- Stiffens a drone's battery hatch so that it doesn't bulge in flight.
- The hatch is a 1 mm ASA sheet, about 50 mm wide, bowed fore and aft to a radius of 600 mm. It is held only near its front and rear ends, some 125 mm apart.
- Positions: v along the hatch, aft positive.
- On the underside, a locking tongue ends at v = -112. A fixed bar under the hatch starts at v = 3.
- To open it, the hatch is raised a little at the rear, slid 7 mm aft and then lifted.
- The battery strap's buckle leaves about 12 mm of room below the sheet.
- Suction up to 1,450 Pa, about 10 N over the whole hatch.
- Two on each hatch, bonded on; 600 a year.

Depth is what the sheet lacks. Two upright ribs make it about 30 times stiffer in bending, so a bulge of some 25 mm becomes one of about 1 mm.

I cut them from the same 1 mm ASA, so hatch and rib bond well and expand alike. The laser cuts the upper edge to the underside's curve, so nothing has to be forced into shape.

The rib runs from v = -108 to -5. That clears the tongue by 4 mm, and when the hatch slides 7 mm aft the rib still stops 1 mm short of the bar. The lower edge is straight, which makes the rib nearly 6 mm deep in the middle, where bending is greatest. Over the last 20 mm it tapers to 2 mm at each end, where there is little to carry. With half the load each and no help from the sheet, the ribs would see about 14 MPa.

The part in CadQuery (millimetres):

```python
"""Hatch rib, drawn lying flat: x runs aft and y up, from the hatch's upper face at v = 0."""

import math
import cadquery as cq

HATCH_T = 1
DECK_R = 600
HATCH_RIB = (18, -108, -5, 5)  # under the battery hatch: from its centre line to the rib's inner face, v from, to, height


def bow(v, depth, radius):
    """The point at depth under the place v along a deck that is flat behind v = 0 and bowed ahead of it."""
    if v >= 0:
        return (v, -depth)
    r = radius - depth
    return (r * math.sin(v / radius), r * math.cos(v / radius) - radius)


_, v0, v1, high = HATCH_RIB
at = lambda v, w: bow(v, HATCH_T + w, DECK_R)

result = (
    cq.Workplane("XY")
    .moveTo(*at(v0, 0))
    .threePointArc(at((v0 + v1) / 2, 0), at(v1, 0))
    .lineTo(*at(v1, 2))
    .lineTo(*at(v1 - 20, high))
    .lineTo(*at(v0 + 20, high))
    .lineTo(*at(v0, 2))
    .close()
    .extrude(HATCH_T)
)
```
